In a prosthetic foot this part lies between the sprung keel and the ankle block and reaches forward to hold the lower end of a light strut; 25 a year are needed. Measured from the ankle axis along the keel, the keel's flat top is 17 mm below and falls away by 4° from 48 mm ahead, the block's base is 12 mm below from 17 mm behind to 30 mm ahead, M6 screws pass at 10 mm behind (centre) and 8.2 mm ahead (9.5 mm each side), and 4 mm dowels at 10 mm behind (11 mm each side). The strut, 8 mm in diameter, turns on a 3 mm pin 122.5 mm ahead and 2 mm above, leans back at 22° to 31° to the keel and pushes with 2 N; a foot cover needs two M3 screws 37.5 and 44.5 mm ahead, 13 mm to one side, and toe loads press up to 250 N m through the clamped area.

Two very different loads meet here: heavy clamping under the block and 2 N at the strut. I mill the plate from 7075-T6, because the clamped area must stay flat and hard under the screws. There it is 5 mm thick, which fills the gap exactly, and 34 mm wide.

At 48 mm the underside lifts off at 3°, so a gap opens where the keel falls away. The tip then climbs at about 25° to reach the strut's pin. Two ears, 16 mm across in all, hold the pin on both sides of an 8.2 mm slot, which leaves the strut 0.1 mm on each side. The slot goes right through, so the strut's end can turn in it.

Since the front carries almost nothing, two overlapping pockets hollow it from below. Their 5.5 mm corners suit an ordinary cutter.

The part in build123d (millimetres):

```python
"""Foot plate."""

from math import acos, atan2, cos, degrees, dist, radians, sin, tan
from typing import NamedTuple
from build123d import *

STRUT_FOOT = (122.5, 2)
PITCH = {2: 0.4, 2.5: 0.45, 3: 0.5, 4: 0.7, 5: 0.8, 6: 1}
CLEAR = {2: 2.4, 2.5: 2.9, 3: 3.4, 4: 4.5, 5: 5.5, 6: 6.6}
FINE = 1  # pitch of the fine threads
TIGHT = 0.02  # interference of a press fit
END_PLAY = 0.1
LEAD_IN = 0.4
DRILL_POINT = 0.3  # height of a 118 degree point, in diameters
DOWEL_D = 4
SMALL_PIN_D = 3
KEEL_DROP = 17  # ankle axis to the keel's upper face
PLATE_T, PLATE_HALF, PLATE_RISE = 5, 17, 3
PLATE_LIFT, PLATE_KNEE, PLATE_DIP, PLATE_DIP_R, PLATE_TIP, PLATE_TIP_R = 48, (86, -9), (102, -4.5), 6, (129.5, -1), 2.5
PLATE_EAR_R, PLATE_EAR_LONG, PLATE_EAR_HALF, PLATE_SLOT = 4, 16, 8, (115.5, 128.5)
PLATE_POCKETS, POCKET_HALF = [(52, 84, -13.5), (72, 100, -12)], 14  # (from, to, ceiling): hollow underneath where it only holds the strut
PLATE_SCREWS = [(37.5, -13), (44.5, -13)]  # they anchor a foot cover, and end in the plate
BLOCK_REAR = -17
REAR_BOLT_X, FRONT_BOLT, FOOT_DOWEL_Y = -10, (8.2, 9.5), 11  # all far behind the block's front edge, where the keel bends most
CORNER_R = 3.5  # inside corners of milled outlines
SLEEVE_D = 8
STRUT_EDGE = 0.3


def step(start, angle, length):
    return (start[0] + length * cos(radians(angle)), start[1] + length * sin(radians(angle)))


def heading(a, b):
    return degrees(atan2(b[1] - a[1], b[0] - a[0]))


def meet(a, angle_a, b, angle_b):
    """Where two lines cross."""
    return step(a, angle_a, dist(a, b) * sin(radians(angle_b - heading(a, b))) / sin(radians(angle_b - angle_a)))


BLOCK_BASE = PLATE_T - KEEL_DROP


def xyz(point, y=0):
    return (point[0], y, point[1])


SIDES = (-1, 1)
UP = (0, 0, 1)
DOWN = (0, 0, -1)


def chain(arcs):
    """A face from (start, middle, end) arcs, joined by straight lines."""
    edges = []
    for (start, middle, end), following in zip(arcs, arcs[1:] + arcs[:1]):
        if dist(start, end) > 1e-6:
            edges.append(Edge.make_three_point_arc(start, middle, end))
        if dist(end, following[0]) > 1e-6:
            edges.append(Edge.make_line(end, following[0]))
    face = Face(Wire(edges))
    return face if face.normal_at().Z > 0 else -face


def rounded_corners(corners):
    arcs = []
    for k, (x, y, *radius) in enumerate(corners):
        radius = abs(radius[0]) if radius else 0
        before, after = heading(corners[k - 1], (x, y)), heading((x, y), corners[(k + 1) % len(corners)])
        turn = (after - before + 180) % 360 - 180
        back, square = radius * tan(radians(abs(turn) / 2)), 90 if turn > 0 else -90
        start = step((x, y), before, -back)
        middle = step(step(start, before + square, radius), before + turn / 2 - square, radius)
        arcs.append((start, middle, step((x, y), after, back)))
    return arcs


def outline(*corners):
    """A polygon of corners (x, y) or (x, y, radius)."""
    return chain(rounded_corners(corners))


def tangent(a, b):
    """The outward normal of the line that runs from circle a to circle b."""
    return heading(a, b) - degrees(acos((a[2] - b[2]) / dist(a[:2], b[:2])))


def belt(*circles):
    """The outline that runs anticlockwise round circles (x, y, radius); a negative radius is hollow."""
    arcs = []
    for k, circle in enumerate(circles):
        first, last = tangent(circles[k - 1], circle), tangent(circle, circles[(k + 1) % len(circles)])
        sweep = (last - first) % 360 - 360 * (circle[2] < 0)
        arcs.append(tuple(step(circle, first + share * sweep, circle[2]) for share in (0, 0.5, 1)))
    return chain(arcs)


def across(face, half, mode=Mode.ADD, y=0):
    """Extrudes a side view to both sides of y."""
    return extrude(Plane.XZ.offset(-y) * face, half, both=True, mode=mode)


def upright(face, low, high, mode=Mode.ADD):
    return extrude(Plane.XY.offset(low) * face, high - low, dir=UP, mode=mode)


def rectangle(x0, x1, y0, y1, radius=0):
    return outline((x0, y0, radius), (x1, y0, radius), (x1, y1, radius), (x0, y1, radius))


class Bore(NamedTuple):
    """A hole from its mouth inward. kind: drill, ream, tap or flat; mouth: the diameter of its chamfer."""

    at: tuple
    way: tuple
    d: float
    depth: float
    kind: str = "drill"
    blind: bool = False
    mouth: float = 0
    fine: bool = False

    @property
    def pitch(self):
        return FINE if self.fine else PITCH[self.d]

    @property
    def pilot(self):
        """The drill's diameter."""
        return round({"tap": lambda: self.d - self.pitch, "ream": lambda: round(self.d * 2) / 2 - (0.25 if self.d > 13 else 0.2)}.get(self.kind, lambda: self.d)(), 2)

    @property
    def pilot_depth(self):
        return self.depth + self.blind * {"tap": lambda: 2 * self.pitch, "ream": lambda: 1}.get(self.kind, lambda: 0)()

    def profile(self):
        radius, sunk = self.d / 2, max(self.mouth - self.d, 0) / 2
        points = [(0, 0), (radius + sunk, 0)] + [(radius, sunk)] * (sunk > 0)
        points.append((radius, self.depth))
        if self.pilot_depth > self.depth:
            points += [(self.pilot / 2, self.depth), (self.pilot / 2, self.pilot_depth)]
        return points + [(0, self.pilot_depth + DRILL_POINT * self.pilot * (self.blind and self.kind != "flat"))]


def drill(bores):
    for bore in bores:
        add(Plane(bore.at, z_dir=bore.way) * Solid.revolve(Plane.XZ * outline(*bore.profile()), 360, Axis.Z), mode=Mode.SUBTRACT)


FOOT_BOLTS = [(REAR_BOLT_X, 0)] + [(FRONT_BOLT[0], side * FRONT_BOLT[1]) for side in SIDES]
FOOT_DOWELS = [(REAR_BOLT_X, side * FOOT_DOWEL_Y) for side in SIDES]
PLATE_BORES = [
    *[Bore((*at, BLOCK_BASE), DOWN, CLEAR[6], PLATE_T) for at in FOOT_BOLTS],
    *[Bore((*at, BLOCK_BASE), DOWN, 3, PLATE_T, "tap") for at in PLATE_SCREWS],
    *[Bore((*at, BLOCK_BASE), DOWN, DOWEL_D + TIGHT, PLATE_T, "ream", mouth=DOWEL_D + 2 * LEAD_IN) for at in FOOT_DOWELS],
    Bore(xyz(STRUT_FOOT, -PLATE_EAR_HALF), (0, 1, 0), SMALL_PIN_D - TIGHT, 2 * PLATE_EAR_HALF, "ream", mouth=SMALL_PIN_D + 2 * STRUT_EDGE),
]


def plate_side(ears):
    tip, dip = (*PLATE_TIP, PLATE_TIP_R), (*PLATE_DIP, -PLATE_DIP_R)
    ramp = tangent(tip, dip) - 90
    elbow = meet(step(PLATE_TIP, ramp - 90, PLATE_TIP_R), ramp, (PLATE_LIFT, -KEEL_DROP), PLATE_RISE)
    root = step(step(PLATE_TIP, ramp, -PLATE_EAR_LONG), ramp + 90, PLATE_TIP_R + CORNER_R)
    plate = [dip, (*PLATE_KNEE, 0), (PLATE_LIFT, BLOCK_BASE, 0), (BLOCK_REAR, BLOCK_BASE, 0), (BLOCK_REAR, -KEEL_DROP, 0), (PLATE_LIFT, -KEEL_DROP, 0), (*elbow, 0), tip]
    return belt(*plate, (*STRUT_FOOT, PLATE_EAR_R), (*root, -CORNER_R)) if ears else belt(*plate)


def plate_slot():
    return rectangle(*PLATE_SLOT, -SLEEVE_D / 2 - END_PLAY, SLEEVE_D / 2 + END_PLAY, 2.2)


def plate_pockets():
    return [(rectangle(start, end, -POCKET_HALF, POCKET_HALF, CORNER_R + 2), ceiling) for start, end, ceiling in PLATE_POCKETS]


with BuildPart() as plate:
    across(plate_side(ears=False), PLATE_HALF)
    across(plate_side(ears=True), PLATE_EAR_HALF)
    upright(plate_slot(), -KEEL_DROP, KEEL_DROP, Mode.SUBTRACT)
    for pocket, ceiling in plate_pockets():
        upright(pocket, -KEEL_DROP, ceiling, Mode.SUBTRACT)
    drill(PLATE_BORES)

result = plate.part
```
